A loose plastic tray with bottles and canisters, up to 75 kg in all, stands on the aluminium floor of a floating hull and must not slide when the hull heels 10°. Its rim measures 1,040 × 800 mm at 130 mm above the floor, its walls lean in by 3° toward the bottom, and it has to be lifted out for cleaning. One stop is wanted at the middle of each of the four sides, so 240 a year, in a place where reagent or bilge water may splash.

At 10° the tray pushes with 75 × 9.81 × sin 10° = 128 N, so a plain upright strip is enough. It is 400 mm long, half of the tray's short side, so the same piece suits all four sides and the plastic wall is pressed over a good length.

The height of 50 mm catches the wall well above the tray's rounded bottom edge, yet the tray needs only a short lift to clear it. Because the wall leans outward, it touches the strip's top edge first. There, 128 N × 50 mm on a section 400 × 3 mm gives 11 MPa.

The material is 3 mm aluminium 5052-H32, which welds to the floor. The blank is laser cut, with square corners and no holes.

The model, in build123d:

```python
"""Tray end."""

from functools import cache
from build123d import *

SHEET_T = 3
TRAY = (1040, 800, 130)
CLEAT_H = 50


def plate(w, h, thickness, holes=(), corner=3):
    """Flat plate on z = 0; holes are (x, y, diameter)."""
    with BuildPart() as flat:
        with BuildSketch():
            RectangleRounded(w, h, corner) if corner else Rectangle(w, h)
            for x, y, d in holes:
                with Locations((x, y)):
                    Circle(d / 2, mode=Mode.SUBTRACT)
        extrude(amount=thickness)
    return flat.part


@cache
def make_tray_end():
    return plate(TRAY[1] / 2, CLEAT_H, SHEET_T, corner=0)


result = make_tray_end()
```
